Left wall of a motor control centre section, indoors. From its front left bottom corner: x right, y back, z up, in mm.
- Section 508 × 381 × 2,286, under 1.5 top and back plates. The back plate has six #10 screws at x 17, z 68 + 430k.
- The next section bolts flat to x = 0: 1/4-inch screws at y 28 and 356 (z 53, 2,190), y 52 (z 762, 1,508), y 368.5 (z 1,057).
- Busbars pass y 231–361, z 729–1,557; cables y 40–187, z 24–130 and 2,156–2,262.
- At the left end of a row, 2 mm plates close these openings from outside: #10 screws at y 30 and 205 (z 14, 140, 2,146, 2,272) for the cables', y 205 and 369 (five each, z 723 + 210k) for the busbars'.
- Shelves, 2.5 thick, at twelve levels, z 157.4 + 165.1k. Their left edge, x 14, starts at y 31; they tilt 17° about it.
- Hinges: face x 20.5, screws y 31, z 197 + 165.1k.
- Cover brackets fill y 14–16 below z 143.5 and above 2,137.5.
- Base angles 60 × 40 × 4 cross the foot, upright faces at y 16 and 377.5. The rear one takes a 1/4-inch bolt at x 17, z 26.
- Lifting: 2,400 N at the top. At most 15 kg.
- 2,000 a year, plus 2,000 right-hand walls.

One five-bend section runs the full height, so I roll-form it from punched 2 mm DC01 coil and paint it. On a brake, 4,000 plates would take 20,000 strokes a year, each 2 to 2.3 m long. The right-hand plate uses the same rolls.

Behind a 6 mm wide front hem lies a jamb, recessed 14 mm. Its return takes the hinge screws and has a slit at each shelf level. A shelf tilted 17° needs 6.5 × tan 17° + 2.5 / cos 17° = 4.6 mm there, so the slits are 5.5 high. The jamb stops at z 148 and 2,126, clear of the cover brackets. A 25 mm rear flange takes the back plate, and L-shaped slots, 0.5 mm larger than the base angles, let those run through.

The plate weighs 0.89 m² × 2 mm × 7.85 = 14 kg; 3 mm sheet would make it 21 kg. Behind the upper cable opening, lifting gives a mean stress of 2,400 / (2 × 207) = 5.8 MPa.

CAD program (build123d, mm):

```python
"""Left side plate."""

from math import acos, tan
from build123d import *

DEPTH = 381
HEIGHT = 2286
MID = HEIGHT / 2
WIREWAY = 152.4  # height of the top and bottom wireways
PITCH, SPACES = 165.1, 12
SILL = 5  # from a unit step up to the edges that carry its pan
LEVELS = [WIREWAY + SILL + PITCH * k for k in range(SPACES)]  # where a pan can lie
SHEET, THIN = 2, 1.5
PLAY = 0.5
PILOT_10 = 4.1
CLEAR_14 = 7  # hole for 1/4-20
SIDE_TOP = HEIGHT - THIN
SIDE_REAR = DEPTH - THIN
HEM, HEM_LEG = 3 * SHEET, 11.5
JAMB_Y, JAMB_WIDTH, JAMB_RETURN = 14, 20.5, 42
JAMB_END = 160  # the jamb stops this far below the section's top
JAMB_FOOT, JAMB_SLIT_Y, JAMB_SLIT_HEIGHT = 148, 30, 5.5  # the jamb starts at this height, below the lowest pan, and its return is slit for each pan
SEAT_Y = JAMB_Y + SHEET  # rear face of the jamb, and front face of the front base angle
REAR_FLANGE = 25
WINDOW_Y, WINDOW_HEIGHT = (231, 361), 828
WIREWAY_Z = (77, HEIGHT - 77)  # middles of the horizontal wireways
OPENING_Y, OPENING_HEIGHT, OPENING_R = (40, 187), 106, 25
CLOSING_Y = (30, 205, 369)  # columns of the closing plates' screws
CLOSING_RISE = 63
CLOSING_PITCH = 210
WIREWAY_CLOSING_HOLES = [(y, dz) for y in CLOSING_Y[:2] for dz in (-CLOSING_RISE, CLOSING_RISE)]
BUS_CLOSING_HOLES = [(y, CLOSING_PITCH * k) for y in CLOSING_Y[1:] for k in range(-2, 3)]
WIREWAY_CLOSING_SCREWS = [(y, z + dz) for z in WIREWAY_Z for y, dz in WIREWAY_CLOSING_HOLES]
BUS_CLOSING_SCREWS = [(y, MID + dz) for y, dz in BUS_CLOSING_HOLES]
JOIN_Y, JOIN_Z = 28, (53, 2190)  # these two joining screws pass through the cover brackets
OPEN_JOIN_HOLES = [(52, 762), (52, 1508), *[(356, z) for z in JOIN_Z]]
JOIN_HOLES = [*[(JOIN_Y, z) for z in JOIN_Z], *OPEN_JOIN_HOLES]
JOIN_BOLT_Y, JOIN_BOLT_DROP = 368.5, 86
ANGLE_T, ANGLE_HEIGHT, ANGLE_FOOT = 4, 40, 60
EDGE_SCREW_X = 17
ANGLE_SCREW_Z = 26
BASE_HOLE = 9  # in the frames; it takes up the scatter of four sections' widths along the base angles
ANGLE_Y = (SEAT_Y, SIDE_REAR - SHEET)
BACK_SCREW_PITCH = 430
BACK_SCREW_Z = [MID + BACK_SCREW_PITCH * (k - 2.5) for k in range(6)]
KNUCKLE = 26
HINGE_STEPS = [210 + PITCH * k for k in range(SPACES)]  # where two knuckles can meet, on wireway doors and unit doors
HINGE_SCREW_Y = 31


def at_x(x):
    """Sketch plane (y, z) that extrudes to the right."""
    return Plane.YZ.offset(x)


def at_y(y):
    """Sketch plane (x, z) that extrudes to the front."""
    return Plane.XZ.offset(-y)


def at_z(z):
    """Sketch plane (x, y) that extrudes upward."""
    return Plane.XY.offset(z)


def circles(plane, d, places):
    with BuildSketch(plane) as sketch:
        with Locations(*places):
            Circle(d / 2)
    return sketch.sketch


def spans(plane, *boxes, r=0):
    """Rectangles given by their edges: u0, u1, v0, v1."""
    with BuildSketch(plane) as sketch:
        for u0, u1, v0, v1 in boxes:
            size = abs(u1 - u0), abs(v1 - v0)
            with Locations(((u0 + u1) / 2, (v0 + v1) / 2)):
                RectangleRounded(*size, r) if r else Rectangle(*size)
    return sketch.sketch


def outline(plane, points):
    with BuildSketch(plane) as sketch:
        with BuildLine():
            Polyline(*points, close=True)
        make_face()
    return sketch.sketch


def folded(plane, t, points, radii=None):
    """Section of a bent sheet whose middle runs through the points; inside radii are one thickness unless given."""
    points = [Vector(*p) for p in points]
    ways = [(b - a).normalized() for a, b in zip(points, points[1:])]
    lefts = [Vector(-way.Y, way.X) for way in ways]
    with BuildSketch(plane) as sketch:
        with BuildLine():
            for side in (-t / 2, t / 2):
                last = points[0] + lefts[0] * side
                for k, r in enumerate(radii or [t] * (len(points) - 2)):
                    half = acos(ways[k].dot(ways[k + 1])) / 2
                    setback = (r + t / 2) * tan(half)
                    start = points[k + 1] - ways[k] * setback + lefts[k] * side
                    crown = points[k + 1] + (ways[k + 1] - ways[k]).normalized() * setback * tan(half / 2)
                    if (start - last).length > 1e-6:
                        Line(last, start)
                    last = points[k + 1] + ways[k + 1] * setback + lefts[k + 1] * side
                    ThreePointArc(start, crown + (lefts[k] + lefts[k + 1]).normalized() * side, last)
                Line(last, points[-1] + lefts[-1] * side)
            for k in (0, -1):
                Line(points[k] - lefts[k] * t / 2, points[k] + lefts[k] * t / 2)
        make_face()
    return sketch.sketch


def cut(sketch, depth, taper=0):
    extrude(sketch, amount=depth, taper=taper, mode=Mode.SUBTRACT)


def side_plate(jamb_foot):
    """A rolled section: hemmed front edge, recessed jamb with its return, and rear flange."""
    t, m = SHEET, SHEET / 2
    with BuildPart() as plate:
        jamb = [(HEM - m, JAMB_Y + m), (JAMB_WIDTH - m, JAMB_Y + m), (JAMB_WIDTH - m, JAMB_RETURN)]
        section = [(REAR_FLANGE, SIDE_REAR - m), (m, SIDE_REAR - m), (m, m), (HEM - m, m), *jamb]
        extrude(folded(at_z(0), t, section, [t, m, m, t, t]), amount=SIDE_TOP, dir=(0, 0, 1))
        cut(spans(at_x(HEM - t), (HEM_LEG, JAMB_RETURN, 0, jamb_foot), (HEM_LEG, JAMB_RETURN, HEIGHT - JAMB_END, HEIGHT)), JAMB_WIDTH)
        # bus window and wireway openings
        cut(spans(at_x(0), (*WINDOW_Y, MID - WINDOW_HEIGHT / 2, MID + WINDOW_HEIGHT / 2)), t)
        with BuildSketch(at_x(0)) as openings:
            with Locations(*[(sum(OPENING_Y) / 2, z) for z in WIREWAY_Z]):
                Rectangle(OPENING_Y[1] - OPENING_Y[0], OPENING_HEIGHT)
            fillet(openings.vertices().group_by(Axis.X)[0], OPENING_R)
        extrude(amount=t, mode=Mode.SUBTRACT)
        # closing plates and the joint to the next section
        cut(circles(at_x(0), PILOT_10, [*WIREWAY_CLOSING_SCREWS, *BUS_CLOSING_SCREWS, (JOIN_BOLT_Y, MID + JOIN_BOLT_DROP)]), t)
        cut(circles(at_x(0), CLEAR_14, [*JOIN_HOLES, (JOIN_BOLT_Y, MID - JOIN_BOLT_DROP)]), t)
        # the base angles run through its foot, the rear one along the flange
        room, toe, top = ANGLE_T + PLAY, ANGLE_FOOT + PLAY, ANGLE_HEIGHT + PLAY
        slot = [(-PLAY, 0), (toe, 0), (toe, room), (room + ANGLE_T, room), (room, room + ANGLE_T), (room, top), (-PLAY, top)]
        for face, way in zip(ANGLE_Y, (1, -1)):
            extrude(outline(at_x(0), [(face + way * y, z) for y, z in slot]), amount=t, dir=(1, 0, 0), mode=Mode.SUBTRACT)
        cut(spans(at_x(0), (ANGLE_Y[1] - room, SIDE_REAR, 0, top)), 2 * t + PLAY)
        # hinges, rear base angle and back plate
        cut(circles(at_x(JAMB_WIDTH - t), PILOT_10, [(HINGE_SCREW_Y, z - KNUCKLE / 2) for z in HINGE_STEPS]), t)
        cut(circles(at_y(SIDE_REAR), BASE_HOLE, [(EDGE_SCREW_X, ANGLE_SCREW_Z)]), t)
        cut(circles(at_y(SIDE_REAR), PILOT_10, [(EDGE_SCREW_X, z) for z in BACK_SCREW_Z]), t)
    return plate.part


with BuildPart() as plate:
    add(side_plate(JAMB_FOOT))
    cut(spans(at_x(JAMB_WIDTH - SHEET), *[(JAMB_SLIT_Y, JAMB_RETURN, z, z + JAMB_SLIT_HEIGHT) for z in LEVELS]), SHEET)

result = plate.part
```
